- A rover's rocker beam swings beside the body. This part ends its travel at 20°.
- Datum: outer face of the body's side wall, at the part's own centre. The rocker pivot lies 44 mm higher and 33 mm to one side.
- The wall is 6 mm aluminium with a 6.6 mm hole, reachable from behind.
- The beam passes from 5.2 mm off the wall outward.
- A polyurethane sleeve takes the blow: bore 12 mm, outside 16, length 32. It must not touch the wall.
- Load: 2.7 kN across, centred 21 mm from the wall.
- Sand, dry air.
- Needed: eight a year.

The sleeve fixes a 12 mm pin, so strength has to come from the material. A collar at the foot keeps the sleeve off the wall. It is 4 mm thick and so passes 1.2 mm inside the beam.

At the collar's shoulder the lever is 17 mm. The section there is a 12 mm round with the 6 mm screw hole in it, 159 mm³: 2,700 x 17 / 159 = 290 MPa. That is above the yield of 6061-T6, about 275, so I use 7075-T6, at about 500.

The collar is 18 mm across. The pin tips about its edge and pulls the screw with 2.7 x 21 / 9 = 6.3 kN; a bare 12 mm end would make that 9.5. An M6 thread, 14 mm deep, takes the screw from inside. The pin is turned from bar, 36 mm long, with a chamfer to lead the sleeve on.

The model, in CadQuery:

```python
"""Stop pin."""

import cadquery as cq

STOP_PIN_D = 12
STOP_PIN_L = 36
STOP_COLLAR = (18, 4)
END_TAP = {3: 10, 4: 12, 5: 14, 6: 14}  # depths of the tapped holes in the ends of shafts and rods

pin = (
    cq.Workplane("XY")
    .circle(STOP_COLLAR[0] / 2)
    .extrude(STOP_COLLAR[1])
    .edges("%CIRCLE")
    .chamfer(0.3)
    .faces(">Z")
    .workplane()
    .circle(STOP_PIN_D / 2)
    .extrude(STOP_PIN_L - STOP_COLLAR[1])
    .faces(">Z")
    .edges()
    .chamfer(0.5)
    .faces("<Z")
    .workplane()
    .hole(6, END_TAP[6])
)

result = pin
```
